A rover's radar arm hinges freely between two cheeks, and this is the hinge's axle, fitted from the left. Measured from the arm's middle plane, two 17 × 30 × 7 mm ball bearings have their outer faces at 23 mm left and right; a sleeve in the arm fills the space between their inner rings. The arm must turn with the inner rings, without end play. On the left an encoder leaves a recess 26 mm across, starting at the bearing's face, and reads a ring magnet with an 8 mm bore, 6 mm long, that begins 3 mm out from that face. On the right there is a cap 24 mm across with a 6.6 mm hole. The line and the arm's weight load the hinge with 870 N at most, outdoors. Two a year.

To turn with the arm, the shaft has to clamp both inner rings and the sleeve into one stack. A 24 × 3 mm head bears on the left ring, and an M6 screw in the right end pulls the cap onto the other.

The journal stops at 22.5 mm, half a millimetre inside the right bearing's face. Without that gap the cap would seat on the shaft and leave the rings loose.

Strength doesn't set the size. Even with all 870 N at mid-span, 39 mm between bearing centres, bending is about 18 MPa. The bearings set it: the journal is ground to 16.98 mm, so it slides in by hand.

Beyond the head, a 7.97 mm stub, 6 mm long, carries the magnet, so the encoder reads the arm itself. The shaft is turned from 42CrMo4, which grinds well, and zinc plated outside the ground seat.

CAD program (CadQuery, mm):

```python
"""Shoulder shaft."""

import cadquery as cq

PITCH = {2.5: 0.45, 3: 0.5, 4: 0.7, 5: 0.8, 6: 1, 8: 1.25, 10: 1.5}
G6, REGISTER = 0.02, 0.03  # play of a shaft that slides into its bearings and is clamped endwise (at 17 mm just looser than g6, which ends at 0.017), and of a centring spigot
CHEEK = (16.5, 21.5)
SHOULDER_BEARING = (17, 30, 7)
SHOULDER_FLANGE = (32.5, 1.5, 0)
BEARING_FACE = CHEEK[1] + SHOULDER_FLANGE[1]
SHAFT_HEAD = 24
CAP_THICKNESS = 3
MAGNET_STUB = (8, 6)


def tapped(body, size, depth):
    """A blind thread down from the top face, with the tap drill three pitches deeper."""
    drill = round(size - PITCH[size] + 0.01, 1)
    body = body.faces(">Z").workplane(origin=(0, 0, 0)).hole(size, depth)
    return body.faces(">Z").workplane(origin=(0, 0, 0)).hole(drill, depth + 3 * PITCH[size])


d, left, right, (stub, length) = SHOULDER_BEARING[0] - G6, -BEARING_FACE, BEARING_FACE - 0.5, MAGNET_STUB
head = left - CAP_THICKNESS

shaft = (
    cq.Workplane("XY", origin=(0, 0, head))
    .circle(SHAFT_HEAD / 2)
    .extrude(CAP_THICKNESS)
    .faces("<Z")
    .edges()
    .chamfer(1)
    .faces("<Z")
    .workplane()
    .circle((stub - REGISTER) / 2)
    .extrude(length)
    .faces("<Z")
    .edges()
    .chamfer(0.5)
    .faces(">Z")
    .workplane()
    .circle(d / 2)
    .extrude(right - left)
    .faces(">Z")
    .edges()
    .chamfer(0.7)
)

result = tapped(shaft, 6, 12)
```
